A small muffle furnace has a flat heater as its roof. The chamber's side walls are soft fibre board and can't carry it, so an upright support stands against each wall.

- Heights are from the hearth, depths from the chamber's rear wall, widths from its centre plane.
- The roof heater's underside lies at 132 mm. It is 219 mm wide, reaches from 1.5 to 166.5 mm in depth, and weighs about 1.5 kg.
- The fibre walls stand at 111 mm on either side. They are 25 mm thick and too soft for screws.
- A tray 180 mm wide goes in between the supports. Leave 195 mm free.
- The support must not fall inward while the roof is being laid on.
- It sees 1,200 °C, ash fumes, and cold air whenever the door opens.
- 2,000 a year.

The support has to stay stiff at 1,200 °C, where metal would creep, so it is a plain slab of fired refractory, 10 × 110 × 132 mm. The height fills the space between hearth and roof.

The length follows from the roof's centre of gravity, which lies 84 mm ahead of the rear wall. At 110 mm the slab reaches 26 mm past it, so the roof can't tip forward. One shorter than 84 mm would let it.

With 10 mm of thickness, 8.5 mm lies under the heater's edge, and 202 mm stays free between the two slabs. The load is small: 7 N on 8.5 × 108 mm is about 0.01 MPa.

A 2.5 mm hole at mid-height, 12.5 mm from the front edge, takes one leg of a 1.5 mm wire staple into the fibre. The other leg passes in front of the edge. The loose hole lets wire and ceramic expand differently. Hole and 2 mm corner radii all lie in the pressing direction.

The part in CadQuery (millimetres):

```python
"""Side plate.

The origin is the slab's middle, 66 mm above the hearth and 55 mm ahead of the
chamber's rear wall; -Y points to the door, Z up. REAR_Y and STAPLE_Y are
measured from the furnace's front.
"""

import cadquery as cq

MOUTH_H = 132
REAR_Y = 255
SIDE_PLATE_T, SIDE_PLATE_L = 10, 110
STAPLE_D = 1.5
STAPLE_W = 14
STAPLE_Y = REAR_Y - SIDE_PLATE_L - STAPLE_D + STAPLE_W / 2

plate = (
    cq.Workplane("XY")
    .box(SIDE_PLATE_T, SIDE_PLATE_L, MOUTH_H)
    .edges("|X")
    .fillet(2)
    .faces(">X")
    .workplane(origin=(0, 0, 0))
    .pushPoints([(STAPLE_Y - REAR_Y + (SIDE_PLATE_L + STAPLE_W) / 2, 0)])
    .hole(STAPLE_D + 1)
)

result = plate
```
